Background: behind the piston of a miniature air cylinder sits a ring magnet that works reed switches outside the barrel. The part wanted here clamps the magnet and is also what meets the rear stop.

What it has to suit:
1. Magnet 5.5 outside, 3 inside, 3 long, magnetised along its axis; its field must not be diverted.
2. A stud on the piston, M2.5 × 0.45, reaching 3.3 mm beyond the magnet. It must not stand out at the back.
3. A barrel of 6.0 mm bore, which the part must never touch; air passes along it.
4. A urethane stop, 5.0 mm in diameter with a 2.9 mm hollow in the middle, struck with 75 N at each return stroke.
5. Tightening with a common tool, before the piston goes into the barrel.

Length up to 4 mm. Yearly need: 5,000.

This is in effect a small nut, so it is made as one: brass hexagon bar, 5 mm across flats, turned, tapped and parted. Brass leaves the magnet's field alone, and the hexagon takes a 5 mm spanner.

The bar's corners measure 5.77 mm, too close to the 6.0 mm bore, so they are turned to 5.6 mm. That leaves 0.2 mm at the corners and 0.5 mm over the flats for air.

At 3.5 mm long it covers the 3.3 mm of stud, whose end stays 0.2 mm below the rear face. The thread's mouth is countersunk to 2.7 mm and so falls inside the stop's 2.9 mm hollow, where its edge can't cut the urethane. Chamfers of 0.35 mm leave a flat striking face 4.9 mm across.

The part in CadQuery (millimetres):

```python
"""Magnet support."""

import math

import cadquery as cq

STUD_D = 2.5
SUPPORT_AF, SUPPORT_D, SUPPORT_L = 5.0, 5.6, 3.5  # a hexagon for a 5 mm spanner, its corners turned
SUPPORT_MOUTH_D = 2.7
SUPPORT_CHAMFER = 0.35

hexagon = (
    cq.Workplane("YZ")
    .polygon(6, SUPPORT_AF / math.cos(math.radians(30)))
    .extrude(SUPPORT_L)
)

support = (
    cq.Workplane("YZ")
    .circle(SUPPORT_D / 2)
    .extrude(SUPPORT_L)
    .edges("%CIRCLE")
    .chamfer(SUPPORT_CHAMFER)
    .faces(">X")
    .workplane()
    .cskHole(STUD_D, SUPPORT_MOUTH_D, 90)
    .faces("<X")
    .workplane()
    .cskHole(STUD_D, SUPPORT_MOUTH_D, 90)
    .intersect(hexagon)
)

result = support
```
